A small robot walks on six metal legs and must neither slip on a smooth table nor scratch it. Design the foot that goes over the end of each leg.

The leg ends in a flat tongue 7.6 mm wide and 1.5 mm thick. From its root it runs straight for 4.4 mm and then ends in a full round. Each edge has a notch of 1.2 mm radius, 0.6 mm deep, centred 2.2 mm below the root.

A foot carries up to 3.2 N and is dragged sideways with up to the same force. It rocks on the table as the leg moves. It must stay on in use, yet go on by hand without tools and be replaceable. The centre of its round end stands 4.6 mm above the table. The robot is used indoors, and we need 18,000 feet a year.

Grip, a soft contact and fitting by hand all point to a stretched rubber cap. Silicone is compression moulded, and 18,000 a year justifies the mould.

The outside follows the tongue: 9.2 mm wide, with a full round of 4.6 mm radius, so the foot keeps its height as it rocks. It is 3.1 mm thick, and its outer edges below the mouth are rounded by 0.5 mm.

The pocket is 7.2 mm wide and 1.1 mm thick, 0.4 mm under the tongue both ways, so the cap grips everywhere. That leaves walls of 1.0 mm before stretching.

Friction alone could let a dragged foot creep off. Two ridges inside the pocket therefore drop into the tongue's notches. They are soft enough to pass over the tongue by hand, and to come off the mould's core.

The model, in build123d:

```python
"""Foot cap."""

from build123d import *

SHEET = 1.5
TOE_W = 7.6
TOE_L = 4.4
CAP_WALL, CAP_GRIP = 0.8, 0.4  # the pocket is this much smaller than the toe
BARB_R, BARB_DEPTH, BARB_Y = 1.2, 0.6, -2.2  # a notch in each edge of the toe keeps the cap on
CAP_R = TOE_W / 2 + CAP_WALL


def toe_outline(radius):
    """A round-ended tongue that hangs from the origin."""
    with BuildSketch() as toe:
        Rectangle(2 * radius, TOE_L, align=(Align.CENTER, Align.MAX))
        with Locations((0, -TOE_L)):
            Circle(radius)
        split(bisect_by=Plane.XZ)
    return toe.sketch


def barbs(radius):
    with BuildSketch() as notches:
        with Locations(*[(k * (radius + BARB_R - BARB_DEPTH), BARB_Y) for k in (1, -1)]):
            Circle(BARB_R)
    return notches.sketch


with BuildPart() as cap:
    extrude(toe_outline(CAP_R), SHEET / 2 + CAP_WALL, both=True)
    fillet([e for e in cap.edges() if abs(e.center().Z) > SHEET / 2 and e.center().Y < -0.1], 0.5)
    with BuildSketch():
        add(toe_outline((TOE_W - CAP_GRIP) / 2))
        add(barbs((TOE_W - CAP_GRIP) / 2), mode=Mode.SUBTRACT)
    extrude(amount=(SHEET - CAP_GRIP) / 2, both=True, mode=Mode.SUBTRACT)

result = cap.part
```
